A brush roller in a floor robot is a hollow ABS tube, open at one end. Close that end and carry the steel pin on which it turns.

Measure from the plug's outer face, positive into the tube. The tube's end lies at 1.5 mm. There it is 23.6 mm outside and 19.6 inside, and its bore narrows by 0.6° per side. The brush's rubber sleeve, 26 mm across, covers the tube right to that end. The pin is 3 mm in diameter and 12 long, and must stand out 4.2 mm into a ball bearing whose middle is 2.3 mm outside your face. The bearing's housing begins 0.8 mm outside the face.

The roller runs at 1,240 rpm among hair and grit. A jam can put 11 N on this end. The joint to the tube is permanent. Yearly need: 200,000.

The pin must run true with the tube, so the plug centres on the bore and not on the tube's end. A skirt 19.64 mm across at its root tapers with the bore and sits 0.02 mm tight per side over 6.5 mm. ABS lets it be welded to the ABS tube.

A flange 1.5 mm thick and 26 mm across covers the ends of both the tube and its rubber sleeve. At 23.6 it would be flush only with the bare tube: the sleeve would stand 1.2 mm above it all round, and hair could wind into that step.

The pin presses into a 2.97 mm hole through the whole 8 mm, and 7.8 of it is gripped. A jam's 11 N at 2.3 mm makes only 25 N mm there. A solid plug would sink as it cools and lose its roundness, so it is a cup: a 2 mm floor, a skirt 1.8 thick at the floor and 1.55 at its rim, and a hub of 6.8 mm round the pin.

The model, in build123d:

```python
"""Roller plug. Its outer face lies at z = -94, and +z leads into the tube."""

from build123d import *

ROLLER_X = (-94, 62)
CORE_D = 22
WORKPLANES = {"z": (Plane.XY, 1), "y": (Plane.XZ, -1), "x": (Plane.YZ, 1)}  # sketches read (x, y), (x, z) and (y, z)


def outline(*corners):
    """A polygon; a corner's third number is its radius."""
    points = [corner[:2] for corner in corners]
    clockwise = sum(a[0] * b[1] - a[1] * b[0] for a, b in zip(points, points[1:] + points[:1])) < 0
    with BuildSketch() as sketch:
        Polygon(*(points[::-1] if clockwise else points), align=None)
        for x, y, radius in (corner for corner in corners if len(corner) > 2):
            fillet(sketch.vertices().sort_by_distance((x, y, 0))[0], radius)
    return sketch.sketch


def spun(*profile, at=(0, 0), along="z"):
    """A solid of revolution from its (radius, height) corners."""
    plane, way = WORKPLANES[along]
    section = outline(*[(radius, way * height, *rest) for radius, height, *rest in profile]).face()
    return Solid.revolve(section.moved(Plane.XZ.location), 360, Axis.Z).moved(plane.location * Location(at))


start = ROLLER_X[0]
with BuildPart() as plug:
    # The flange is flush with the tube's rubber sleeve, so that hair finds no step
    add(spun((1.485, start), (CORE_D / 2 + 2, start), (CORE_D / 2 + 2, start + 1.5), (CORE_D / 2 - 1.18, start + 1.5), (CORE_D / 2 - 1.25, start + 8),
             (CORE_D / 2 - 2.8, start + 8), (CORE_D / 2 - 3, start + 2), (3.4, start + 2), (3.3, start + 8), (1.485, start + 8)))

result = plug.part
```
